- Cuts through a wire's insulation and grips the copper, without stripping or solder at the wire.
- Datum: blade axis at the board's top, z up, mm.
- Wire: solid copper 0.4 to 0.64 across, insulated, pushed down at 45° to the blade until its underside is at z = 11.
- Plastic block round it: a cell 2.7 square, the blade on its diagonal; cell floor at z = 1.6 with a hole 0.85 x 0.45; underside on the board at z = 0, save for a channel 2.2 wide and 0.4 high under the holes; top at 16.2.
- Board: 1.6 thick, plated hole 1.1 across, wave soldered.
- Tool: 100 N downward at each wire.
- The grip must last for years at room temperature.
- 9.6 million a year.

The grip depends on two arms that stay sprung, so the blade is phosphor bronze, 0.4 mm thick, stamped in a progressive die, then nickel plated and tinned.

The slot is 0.33 mm wide, less than the thinnest conductor. A V, 1.7 mm wide and 1.4 mm deep, leads the wire in. The arms run about 8 mm from the wire down to a round eye of 0.9 mm, which spreads the bending at their root. Opened to 0.55 mm they see an estimated 430 MPa, still to be tested.

A width of 3.25 mm just fits the cell's diagonal.

Shoulders rest on the cell's floor. Their 0.8 mm² alone would press on the plastic with 125 MPa, so the soldered tail, with a perimeter of 2.4 mm, must share the blow: at most 100 / (2.4 x 1.6) = 26 MPa in the joint.

The tail is 0.8 mm wide and pointed. Small barbs hold it in the floor until it is soldered.

The model, in CadQuery:

```python
"""Blade."""

import cadquery as cq

TAIL_Z = -2.6
TOOTH = 0.13
TOOTH_Z = 0.7
POINT_L = 0.5
BLOCK_FLOOR = 1.6
VENT_H = 0.4
BLADE_T = 0.4
BLADE_W = 3.25
BLADE_Z = 14.4
BLADE_TAIL_W = 0.8
JAW_GAP, EYE_D, EYE_Z, VEE_W, VEE_H = 0.33, 0.9, 3.4, 1.7, 1.4


def tail(width, seat_z):
    """One edge of a solder tail, from its point up to the barb that holds it in its seat."""
    return [(width / 4, TAIL_Z), (width / 2, TAIL_Z + POINT_L), (width / 2, seat_z),
            (width / 2 + TOOTH, seat_z + TOOTH_Z), (width / 2, seat_z + TOOTH_Z)]


BLADE = [*tail(BLADE_TAIL_W, VENT_H), (BLADE_TAIL_W / 2, BLOCK_FLOOR),
         (BLADE_W / 2, BLOCK_FLOOR), (BLADE_W / 2, BLADE_Z)]
JAW = [(VEE_W / 2, BLADE_Z), (JAW_GAP / 2, BLADE_Z - VEE_H), (JAW_GAP / 2, EYE_Z)]


def mirrored(half):
    """The same corners on the other side of u = 0, in the opposite order."""
    return [(-u, v) for u, v in reversed(half)]


eye = cq.Workplane("XZ").center(0, EYE_Z).circle(EYE_D / 2).extrude(BLADE_T, both=True)

result = (
    cq.Workplane("XZ")
    .polyline(BLADE + JAW + mirrored(BLADE + JAW))
    .close()
    .extrude(BLADE_T / 2, both=True)
    .edges("|Y and (<X or >X)")
    .fillet(BLADE_T / 2)
    .cut(eye)
)
```
